High-voltage fuses in an oil-filled transformer are held at each end by a clip, which also carries the current. Sizes are from the middle of the fuse's end cap and from the face of the mounting board.

- The cap is 45 mm in diameter and 33 mm long, with its axis 38 mm above the board. A fuse weighs 1.6 kg.
- The board is 8 mm thick, with 9 mm holes for M8 at 0 and at 32 mm, outward along the fuse. The outer bolt also takes the cable lug.
- A fuse is pushed in and pulled out by hand, square to the board.
- A separate steel bail, 24 mm wide, then closes over the fuse and presses this part inward from both sides, 53 mm above the board.
- Current: 43 A.
- Neighbouring fuses are 105 mm apart.
- It works in mineral oil at up to about 96 °C.
- We need 1,200 a year, six for each transformer.

The clip has to be spring and conductor at once, so it is phosphor bronze strip, 0.8 mm thick, cut and formed on a multi-slide and then silvered for a steady contact.

Each jaw follows the cap over 60° at a radius of 22.3 mm, slightly under the cap's 22.5. For upright jaws that is too little: 0.2 mm at 3 × 110,000 × 1.2/38³ = 7 N/mm is only 1.4 N, and the spread of forming can take it away. So each jaw is set 4° in from its foot; it bears on the cap near the throat, where 4° is 3.7 mm, presses with about 3 × 110,000 × 1.2 × 3.7/53³ = 10 N, and stands upright once the fuse is in. Above that the jaws close to a throat, about 28 mm wide when free and 35 mm round a fuse, and flare again to lead the cap in. The free lips are 32 mm apart, so the cap first meets their edges, which are tumbled smooth before silvering. The waist also gives the bail its seat.

Passing the 45 mm cap, an upright jaw would open by about 5 mm. As a 53 mm cantilever it would see 1.5 × 110,000 × 0.8 × 5/53² = 235 MPa. Set 4° in, each jaw opens by about 8.7 mm and sees 409 MPa, which spring-temper bronze still bears.

The jaws are 28 mm wide, within the 33 mm cap. A 24 mm tab runs outward to the second hole, so the lug's bolt lies beyond the cap's end and can be reached with the fuse in place. The tab carries 43/(24 × 0.8) = 2.2 A/mm².

The part in FreeCAD (millimetres):

```python
"""Fuse clip."""

import FreeCAD as App
import Part
from FreeCAD import Vector
from math import cos, radians, sin, tan

CLEAR = {5: 5.5, 6: 6.6, 8: 9, 10: 11, 12: 13.5, 16: 17.5}  # clearance holes
CLIP_T, CLIP_W, CLIP_AXIS, CLIP_TAB = 0.8, 28, 38, 32
CLIP_R, CLIP_WRAP, CLIP_KNEE, CLIP_THROAT, CLIP_MOUTH = 22.3, 30, 18, 53, (21, 58)  # with the fuse in
CLIP_PRELOAD = 4  # degrees that each free jaw leans in from its foot


def prism(corners, span):
    """A polygon in the YZ plane, extruded along X; each corner is a point and its radius."""
    edges = []
    last = corners[-1][0]
    for i, (p, r) in enumerate(corners):
        start = end = p
        if r:
            u = (corners[i - 1][0] - p).normalize()
            v = (corners[(i + 1) % len(corners)][0] - p).normalize()
            half = u.getAngle(v) / 2
            start, end = p + u * (r / tan(half)), p + v * (r / tan(half))
            middle = p + (u + v).normalize() * (r / sin(half) - r)
        edges.append(Part.LineSegment(last, start).toShape())
        if r:
            edges.append(Part.Arc(start, middle, end).toShape())
        last = end
    face = Part.Face(Part.Wire(edges))
    face.translate(Vector(span[0], 0, 0))
    return face.extrude(Vector(span[1] - span[0], 0, 0))


def folded(path, t, span):
    """Bent sheet or bar. The path is one face, corner to corner; the metal lies to its left; a corner's third number is the inside radius."""
    points = [Vector(0, y, z) for y, z, r in path]
    ways = [(b - a).normalize() for a, b in zip(points, points[1:])]
    face, back = [], []
    for p, (y, z, r), come, go in zip(points, path, ways[:1] + ways, ways + ways[-1:]):
        q = p + Vector(1, 0, 0).cross(come + go) * (t / (1 + come.dot(go)))
        turn = come.cross(go).x
        face.append((p, r + t if r and turn > 0 else r))
        back.append((q, r + t if r and turn < 0 else r))
    return prism(face + back[::-1], span)


apex, slope = (CLIP_R + CLIP_T) / cos(radians(CLIP_WRAP)), tan(radians(CLIP_WRAP))
knee, throat = [(apex - abs(z - CLIP_AXIS) * slope, z, 2) for z in (CLIP_KNEE, CLIP_THROAT)]
jaw = [(knee[0], 0, 2), knee, (apex, CLIP_AXIS, CLIP_R), throat, (*CLIP_MOUTH, 0)]

# The jaws are drawn free: the cap pushes them upright
foot, lean = knee[0], radians(CLIP_PRELOAD)
jaw = [(foot + (y - foot) * cos(lean) - z * sin(lean), (y - foot) * sin(lean) + z * cos(lean), r) for y, z, r in jaw]
clip = folded([(-y, z, r) for y, z, r in jaw[::-1]] + jaw, CLIP_T, (-CLIP_W / 2, CLIP_W / 2))
tab = Part.makeBox(CLIP_TAB + 12, 24, CLIP_T, Vector(0, -12, 0))
clip = clip.fuse(tab).removeSplitter()
for x in (0, CLIP_TAB):
    clip = clip.cut(Part.makeCylinder(CLEAR[8] / 2, CLIP_T + 2, Vector(x, 0, -1)))

result = clip
Part.show(result)
```
